An egg-shaped toy drone of about 38 g needs something flat to stand and land on. The foot surrounds the release button under the egg and is fixed for good.

Requirements, with z up the egg's axis from the table, in mm:

- It mates with four sockets in the ABS lower shell, on the x and y axes. Each is 1.05 deep radially and 2.75 wide, centred at radius 11.8, with a round groove of radius 0.625 centred at radius 12. The sockets open in the egg's curved underside, at z = 4.5 on their inner side and 5.3 on their outer side, and end at z = 7.5.
- The button inside has a radius of 9.3 and its lowest point at z = 2.1. A thumb must reach it and push it up by 1.
- Four arm tips swing out at 45° between the sockets, from radius 13.6 and z = 6.5 upward. When shut, their latch hooks reach further in, to radius 9.55 at z = 6.6.
- 50,000 pieces a year.

A plain ring gives an even stance around the button. It runs from radius 11.3 to 12.6 and is 1.5 mm high. The button inside stays clear of the table, and the thumb has free access.

Four posts carry the egg. They stand on the x and y axes, away from the arm tips. Each is 2.6 × 0.9 mm with a round bead on its outer side, which stiffens it and follows the socket's groove.

The top 2.8 mm of each post is straight, so it fits the socket evenly with 0.075 mm a side for solvent cement. Below that the post widens by 0.6° for release from the mould. A 0.2 mm chamfer leads it in.

The shell is ABS, so the foot is too: the same cement softens both. It is injection moulded, parted on top of the ring, with a 0.25 mm radius on the standing edge.

The part in FreeCAD (millimetres):

```python
"""Ring foot."""

import math
import FreeCAD as App
import Part
from FreeCAD import Vector

DRAFT = 0.6  # degrees
LEAN = math.tan(math.radians(DRAFT))
FOOT_R0, FOOT_R1, FOOT_H = 11.35, 12.6, 1.5
POST_W, POST_T, POST_BEAD = 2.6, 0.9, 0.55
POST_TOP = 7.5
POST_GRIP = 2.8
CHAMFER = 0.2
ROOT_R = 0.001  # corner beside the bead, all but sharp at the post's root

drafted_part = POST_TOP - POST_GRIP - FOOT_H
GROW = drafted_part * LEAN


def post_section(inset, z):
    """Outline of the post on +x, inset from its outline at the root."""
    bead_x = FOOT_R1 - POST_BEAD - 0.05
    bead_r = POST_BEAD + GROW - inset
    x0 = FOOT_R0 - GROW + inset
    x1 = FOOT_R0 + POST_T + GROW - inset
    y1 = POST_W / 2 + GROW - inset

    # the inner corner between the bead and the flat is the centre of its round
    corner_x = FOOT_R0 + POST_T + GROW
    a = math.acos((corner_x - bead_x) / (POST_BEAD + GROW))
    corner_y = (POST_BEAD + GROW) * math.sin(a)

    bead_end_x = bead_x + bead_r * math.cos(a)
    bead_end_y = bead_r * math.sin(a)
    mid_x = corner_x - inset * math.cos(a / 2)
    mid_y = corner_y - inset * math.sin(a / 2)

    p = [
        Vector(bead_end_x, -bead_end_y, z),
        Vector(bead_end_x, bead_end_y, z),
        Vector(x1, corner_y, z),
        Vector(x1, y1, z),
        Vector(x0, y1, z),
        Vector(x0, -y1, z),
        Vector(x1, -y1, z),
        Vector(x1, -corner_y, z),
    ]
    curves = [
        Part.Arc(p[0], Vector(bead_x + bead_r, 0, z), p[1]),
        Part.Arc(p[1], Vector(mid_x, mid_y, z), p[2]),
        Part.LineSegment(p[2], p[3]),
        Part.LineSegment(p[3], p[4]),
        Part.LineSegment(p[4], p[5]),
        Part.LineSegment(p[5], p[6]),
        Part.LineSegment(p[6], p[7]),
        Part.Arc(p[7], Vector(mid_x, -mid_y, z), p[0]),
    ]
    return Part.Wire([c.toShape() for c in curves])


foot = Part.makeCylinder(FOOT_R1, FOOT_H).cut(
    Part.makeCylinder(FOOT_R0 - 0.05, FOOT_H)
)
foot = foot.makeFillet(0.25, [e for e in foot.Edges if e.CenterOfMass.z < 0.01])

# drafted part, straight grip and chamfered top
post = Part.makeLoft(
    [
        post_section(ROOT_R, FOOT_H),
        post_section(GROW, FOOT_H + drafted_part),
        post_section(GROW, POST_TOP - CHAMFER),
        post_section(GROW + CHAMFER, POST_TOP),
    ],
    True,
    True,
)
posts = [post.rotated(Vector(0, 0, 0), Vector(0, 0, 1), 90 * i) for i in range(4)]

result = foot.multiFuse(posts).removeSplitter()
Part.show(result)
```
